A soft silicone suction cup needs a fitting to sit on: firm in use, yet pulled off by hand when worn. Air at up to 1.5 L/min flows through it.

Heights are from the top face of the block that it screws into. That block has an M5 × 0.8 hole, tapped to 7.6 mm deep, and an air passage that starts 6.75 mm down. Round the hole is a recess 8.2 mm across and 0.8 mm deep with a 6 × 1 mm O-ring. Once the housing is on, a socket must still reach the fitting through a 16.8 mm hole above it.

The cup's base rests at 1.5 mm. Its socket is 4.5 mm deep: 5.8 mm across for the first 2.5 mm, then a 7.2 mm groove that tapers to 5.6 mm. A mesh disc, 4 mm across and 0.5 mm thick, must stay in the fitting when the cup comes off.

A crash can press on it with 100 N. 1,500 a year.

The fitting is round except for its spanner flats, so I turn it from 10 mm hexagon brass bar and nickel plate it. The bar leaves a hexagon 1.5 mm thick, small enough for a socket through the housing's hole. The hexagon lands outside the O-ring's recess on about 34 mm², so a 100 N crash gives 3 MPa there and doesn't load the thread.

Above it a 6 mm neck leads to a 7.4 mm bead with a tapered top. The cup slides on over the taper and is held by the bead's square underside. Neck and bead are 0.2 mm larger than the socket, so the rubber seals.

The thread ends 6.4 mm down, just short of the air passage. A 3.8 mm relief under the hexagon lets it screw fully home. The 2 mm bore leaves 0.9 mm of wall there. At the tip, the 4 mm mesh disc is pressed into a 3.9 mm seat, 0.6 mm deep.

CAD program (build123d, mm):

```python
"""Nipple."""

import functools
from build123d import *

NIPPLE_THREAD_D = 5
NIPPLE_THREAD_L = 6.4
HEX_AF, HEX_H, NECK_D, NECK_TOP, BEAD_D, NIPPLE_H, NIPPLE_BORE, RELIEF_D, RELIEF_L = 10, 1.5, 6, 4, 7.4, 6, 2, 3.8, 1.4
NIPPLE_TOP = [(NECK_D / 2, HEX_H), (NECK_D / 2, NECK_TOP), (BEAD_D / 2, NECK_TOP), (BEAD_D / 2, NECK_TOP + 0.6), (NECK_D / 2 - 0.1, NIPPLE_H)]
FILTER_SEAT_D = 3.9
FILTER_SEAT = 0.6
UP = (Align.CENTER, Align.CENTER, Align.MIN)


def half_section(*points):
    """The (radius, height) outline of a round piece, to be revolved about z."""
    with BuildSketch(Plane.XZ) as outline:
        with BuildLine():
            Polyline(*points, close=True)
        make_face()
    return outline.sketch


def rod(d, z0, z1, mode=Mode.ADD):
    """A plain cylinder or hole between two heights."""
    with Locations((0, 0, z0)):
        Cylinder(d / 2, z1 - z0, align=UP, mode=mode)


@functools.cache
def make_nipple():
    """M5 fitting with a bead for the cup and a seat for the filter"""
    thread, relief = NIPPLE_THREAD_D / 2, RELIEF_D / 2
    with BuildPart() as nipple:
        with BuildSketch():
            RegularPolygon(HEX_AF / 2, 6, major_radius=False)
        extrude(amount=HEX_H)
        revolve(half_section((0, -NIPPLE_THREAD_L), (thread - 0.6, -NIPPLE_THREAD_L), (thread, -NIPPLE_THREAD_L + 0.6), (thread, -RELIEF_L),
                             (relief, -RELIEF_L), (relief, 0), (NECK_D / 2, 0), *NIPPLE_TOP, (0, NIPPLE_H)))
        Hole(NIPPLE_BORE / 2)
        rod(FILTER_SEAT_D, NIPPLE_H - FILTER_SEAT, NIPPLE_H, Mode.SUBTRACT)
    return nipple.part


result = make_nipple()
```
